A panel lifter hangs from a crane by one eye on top of its frame. Design that eye.

- It stands on a horizontal steel tube, 70 mm deep, 50 mm high, with 5 mm walls. Two vertical holes of 20.24 mm, 106 mm apart, pass through both walls for it.
- The crane's hook is 34 mm thick at the bowl and must hang in the middle and swing freely. Leave at least 75 mm of clear width at the tube and 85 mm of clear height above it.
- The top may stand no more than 140 mm above the tube.
- The hook pulls with 4.6 kN, and twice that in the proof test.
- Outdoor use, in rain.
- 150 a year.

The two holes suggest one round bar that is both legs and crown, so no weld lies under the hook. I bend 20 mm S355 bar in one plane.

The legs are straight for 53 mm. They fill the 50 mm tube, can be welded at both walls, and the bending starts clear of it. From there they lean in by 11° to a crown of 40 mm centreline radius, which brings the hook to the middle. All three bends use that radius, so one former does them.

Inside, the eye is 86 mm wide at the tube and 100 mm high. Its top is 120 mm above the tube.

Taken as a plain bar across 80 mm, the crown sees 4,600 x 80 / 4 = 92 N m, or 117 MPa. The proof load doubles that to 234 MPa, still under the 345 MPa yield of S355 in a 20 mm bar. The real crown is stiffer than this, because it runs on into the legs. Paint after welding keeps off the rain.

The part in CadQuery (millimetres):

```python
"""Lifting eye. Its legs pass through both walls of the top tube, and end level with its underside at z = 0; the tube's top is at z = 50."""

from math import cos, radians, sin
import cadquery as cq

EYE_BAR, EYE_SPAN, EYE_R = 20, 106, 40
EYE_LEAN = 11
EYE_LEG = 53
EYE_SLANT = (EYE_SPAN / 2 - EYE_R) / sin(radians(EYE_LEAN))

leg_x = EYE_SPAN / 2
bend_x = leg_x - EYE_R  # centres of the lower bends
top_z = EYE_LEG + EYE_SLANT * cos(radians(EYE_LEAN))  # centre of the top bend
dx, dz = EYE_R * cos(radians(EYE_LEAN)), EYE_R * sin(radians(EYE_LEAN))

path = (
    cq.Workplane("XZ")
    .moveTo(-leg_x, 0)
    .lineTo(-leg_x, EYE_LEG)
    .tangentArcPoint((-bend_x - dx, EYE_LEG + dz), relative=False)
    .lineTo(-dx, top_z + dz)
    .threePointArc((0, top_z + EYE_R), (dx, top_z + dz))
    .lineTo(bend_x + dx, EYE_LEG + dz)
    .tangentArcPoint((leg_x, EYE_LEG), relative=False)
    .lineTo(leg_x, 0)
    .wire()
)

result = cq.Workplane("XY").moveTo(-leg_x, 0).circle(EYE_BAR / 2).sweep(path)
```
